Design the nut that clamps a magnetic sensor in an aluminium slot: an M2.5 screw draws it away from the slot floor until it pulls under both lips with 400 N. The mouth is 5.2 mm wide, the slot 6.5 inside, and the lips' undersides lie 3.2 above the floor. The nut slides, without turning, between two plates 3.4 apart and 5 wide; measured from the floor their gap is 5.4 deep, a 4.1 mm round guide on the axis runs on to 6.2, a small catch on one plate reaches to 0.3 at 1.75 to 2.05 from the axis, and the screw's tip stands at 0.6. Loose, it must pass freely along the slot. It works close to a magnetic sensing chip, and 200,000 are made a year.

The nut must not disturb the chip's field, so it is austenitic 316LN, metal injection moulded and then tapped.

Wings 6.3 wide pass the slot's 6.5 and overlap the lips by 0.55 a side. Over the height of 3.3 that gives 3.6 mm², so 400 N presses with 110 MPa. They are 2.4 thick: with the nut 0.1 off the floor they end at 2.5, leaving 0.7 free under the lips.

The block behind them, 4.9 wide and 3.6 long, fits the 3.4 gap with 0.1 of play, which keeps it from turning. In a height of 3.3 the M2.5 thread would have only 0.4 of wall, so a 4 mm barrel surrounds it with 0.75. The barrel runs into the round guide and lengthens the thread to 4.3, of which 3.8 is engaged even when loose. It starts 0.2 behind the front face, where the catch stops it.

The part in CadQuery (millimetres):

```python
"""T nut: x from its front face, which lies 0.1 off the slot floor when loose."""

import cadquery as cq

FORK_GAP = 3.4
NUT_L = 3.6
NUT_W = 4.9
NUT_H = FORK_GAP - 0.1
BARREL_D, BARREL_X, BARREL_END = 4, 0.2, 4.3  # round the nut's thread
WING_L, WING_W, WING_CHAMFER = 2.4, 6.3, 0.4
SCREW_D = 2.5
FROM_X = (False, True, True)
bore = SCREW_D

wings = (
    cq.Workplane("XY")
    .box(WING_L, WING_W, NUT_H, centered=FROM_X)
    .edges("|Z")
    .edges("<X")
    .chamfer(WING_CHAMFER)
)
body = cq.Workplane("XY").box(NUT_L, NUT_W, NUT_H, centered=FROM_X)
barrel = (
    cq.Workplane("YZ")
    .workplane(offset=BARREL_X)
    .circle(BARREL_D / 2)
    .extrude(BARREL_END - BARREL_X)
)
screw_hole = cq.Workplane("YZ").circle(bore / 2).extrude(BARREL_END + 1, both=True)

result = wings.union(body).union(barrel).cut(screw_hole)
```
